Empty cartons, 130 × 112 × 58 mm and 60 g, fall through a table into a waste bin that stands to one side. More than half of the hole lies over live switchgear. We need something that leads every carton into the bin and keeps that space closed off.

Datum is the middle of the hole at the table's underside, with x pointing away from the bin. The hole is 190 mm along x and 144 mm across. The bin's rim is 174 mm below, and its nearest inner wall is at x = −34. A steel wall at x = −18 divides bin and switchgear; it will be cut to let your piece through, and can hold it. Stay within x = 150, and leave the table free to be lifted off. 40 a year.

The cartons need a slope with closed sides, so this is a folded trough in 1.5 mm DC01 sheet, welded into the dividing wall.

The floor falls at 40°. A carton slides as long as friction stays below tan 40° = 0.84, which painted steel should allow. The floor is 214 mm long. Its lower lip ends 12 mm above the bin's rim and 11 mm inside its wall, so nothing drops between them.

Inside, the trough is 153 mm wide against the hole's 144. At the top end a wall folded square to the floor rises about 3 mm beyond the hole's edge. The sides are cut so that their top runs level, 1 mm under the table, and their front edge stands upright above the lip.

The corners at the top end are left open by 2.5 mm each way, which is 3.5 mm from edge to edge, so that the folds do not collide.

The model, in FreeCAD:

```python
"""Carton hopper. It shuts the table's drop hole off from the switchgear, and leads into the bin; x runs up its slope, and z stands square to its floor.
The origin is the middle of the lower lip's underside: in the brief's terms x = -45, and 162 below the table's underside."""

import math
import FreeCAD as App
import Part
from FreeCAD import Vector

SKIN, BEND_R = 1.5, 1.5
RELIEF = SKIN + BEND_R + 1  # at the corners of a folded tray
PAD_T = 10
PAD_Z = 90
CABINET_Z, CABINET_H = PAD_Z + PAD_T, 700
CABINET_TOP = CABINET_Z + CABINET_H
SKIN_PLAY = 1
BIN_BAY_TOP = CABINET_TOP - SKIN_PLAY
HOPPER_LIP, HOPPER_SLOPE, HOPPER_L, HOPPER_W, HOPPER_SIDE = (-35, 638), 40, 214, 156, 12  # x and z of its lower end, from the machine's middle and the ground; the least height of its sides


def polar(radius, angle, centre=(0, 0)):
    return centre[0] + radius * math.cos(math.radians(angle)), centre[1] + radius * math.sin(math.radians(angle))


def prism(points, length):
    return Part.Face(Part.makePolygon(points + points[:1])).extrude(length)


def folded(path, thickness, radius, length):
    """Sheet along a path of square corners, which is its middle line; it reaches from the path along the vector length."""
    points = [Vector(*p) for p in path]
    normal = Vector(length).normalize()
    lefts = [normal.cross(b - a).normalize() * (thickness / 2) for a, b in zip(points, points[1:])]
    shifts = [lefts[0], *[a + b for a, b in zip(lefts, lefts[1:])], lefts[-1]]
    sheet = prism([p + s for p, s in zip(points, shifts)] + [p - s for p, s in zip(points, shifts)][::-1], length)
    for corner, a, b in zip(points[1:], lefts, lefts[1:]):
        inward = (a + b) * math.copysign(1, a.cross(b).dot(normal))
        for place, r in ((corner + inward, radius), (corner - inward, radius + thickness)):
            middle = place + length * 0.5
            sheet = sheet.makeFillet(r, [e for e in sheet.Edges if (e.CenterOfMass - middle).Length < 1e-4])
    return sheet


slope, rise, y, z, side = math.radians(HOPPER_SLOPE), BIN_BAY_TOP - HOPPER_LIP[1], (HOPPER_W - SKIN) / 2, SKIN / 2, HOPPER_L - RELIEF
side_end, flange = ((rise - x * math.sin(slope)) / math.cos(slope) for x in (side, HOPPER_L))
peak = polar(rise - HOPPER_SIDE * math.cos(slope), 90 - HOPPER_SLOPE, (0, HOPPER_SIDE))
half = HOPPER_W / 2 - RELIEF

hopper = folded([(0, -y, rise), (0, -y, z), (0, y, z), (0, y, rise)], SKIN, BEND_R, Vector(side, 0, 0))
above = [(0, HOPPER_SIDE), peak, (side, side_end), (side, rise), (0, rise)]
hopper = hopper.cut(prism([Vector(px, -HOPPER_W, pz) for px, pz in above], Vector(0, 2 * HOPPER_W, 0)))
floor = folded([(0, -half, z), (HOPPER_L - z, -half, z), (HOPPER_L - z, -half, flange)], SKIN, BEND_R, Vector(0, 2 * half, 0))
hopper = hopper.fuse(floor).removeSplitter()

result = hopper
Part.show(result)
```
